This gear passes the drive from a small motor to the slow side brush of a floor robot. All gears have module 0.5 and a 20° pressure angle. Datum: the gear's own axis; z above ground.
- Fixed pin, 2 mm.
- Motor pinion: 12 teeth, profile shift +0.3, 17.25 mm away, z 29.2 to 32.6.
- Brush gear: 64 teeth, shift −0.3, 18.75 mm away, z 25.5 to 28.9. Its shaft, 7 mm across, continues upward.
- Thrust faces of the case at z 25.3 and 32.6; inside radius 15.6.
- Total reduction close to 28.
- Peak torque at the brush 0.06 N m; the idler turns at about 960 rpm.
- Greased and enclosed; quiet running wanted.
- 200,000 a year.

The spacing and the module fix the tooth counts: 57 for the wheel and 11 for the pinion. That gives 57/12 × 64/11 = 27.6. Both are moulded in one piece, so nothing can slip between them.

Acetal runs quietly in grease, and injection moulding gives finished teeth. An 11-tooth pinion would be heavily undercut, so it is shifted out by 0.3, while the wheel is shifted in by 0.3 to suit the motor pinion. The wheel's tips then reach 14.6 mm and pass the brush shaft with about 0.6 mm to spare.

The wheel is 3 mm wide and the pinion 4, so 7 mm in all, with 0.3 mm of end play. At peak torque the pinion's teeth carry 60 / 16 = 3.75 N, or about 7 MPa at the root.

A ring 1.2 mm deep is taken out of the wheel's free face, which evens the wall and limits sink. The bore is 2.1 mm, a running fit on the pin.

The model, in FreeCAD:

```python
"""Idler gear."""

from math import acos, cos, degrees, pi, radians, sin, tan

import FreeCAD as App
import Part
from FreeCAD import Vector


def step(start, length, angle):
    return (start[0] + length * cos(radians(angle)), start[1] + length * sin(radians(angle)))


FINE = 0.5
SHIFT = 0.3
BACKLASH = 0.1
GEAR_PIN = 2
IDLER_TEETH = (57, 11)


def teeth(module, count, shift, z):
    """An involute wheel of 20 degrees with one tooth on +x."""
    pitch = module * count / 2
    base, root, tip = pitch * cos(radians(20)), pitch - module * (1.25 - shift), pitch + module * (1 + shift)

    def half(r):
        angle = acos(min(base / r, 1))
        at_pitch = (module * (pi / 2 + 2 * shift * tan(radians(20))) - BACKLASH / 2) / (2 * pitch)
        return degrees(at_pitch + tan(radians(20)) - radians(20) - tan(angle) + angle)

    radii, flanks = (root, (root + tip) / 2 + 0.1 * module, tip), []
    for k in range(count):
        for side, order in ((-1, radii), (1, radii[::-1])):
            flanks.append([Vector(*step((0, 0), r, 360 * k / count + side * half(r)), z) for r in order])

    edges = []
    for i, (a, b, c) in enumerate(flanks):
        edges.append(Part.Arc(a, b, c).toShape())
        edges.append(Part.makeLine(c, flanks[(i + 1) % len(flanks)][0]))
    return Part.Face(Part.Wire(edges))


IDLER_LEVELS = (32.4, 29.4, 25.4)
counts = IDLER_TEETH
modules = (FINE, FINE)
levels = IDLER_LEVELS

wheel = teeth(modules[0], counts[0], -SHIFT, levels[1]).extrude(Vector(0, 0, levels[0] - levels[1]))
pinion = teeth(modules[1], counts[1], SHIFT, levels[2]).extrude(Vector(0, 0, levels[1] - levels[2]))
gear = wheel.fuse(pinion).removeSplitter()

# Recess between hub and rim
rim = modules[0] * counts[0] / 2 - 2.6
floor = Vector(0, 0, levels[0] - 1.2)
recess = Part.makeCone(rim - 0.2, rim, 1.2, floor).cut(Part.makeCone(3.6, 3.4, 1.2, floor))
gear = gear.cut(recess)

# Pin hole with a lead-in
radius = (GEAR_PIN + 0.1) / 2
gear = gear.cut(Part.makeCylinder(radius, levels[0] - levels[2], Vector(0, 0, levels[2])))
gear = gear.cut(Part.makeCone(radius, radius + 0.3, 0.3, Vector(0, 0, levels[0] - 0.3)))

result = gear.removeSplitter()
Part.show(result)
```
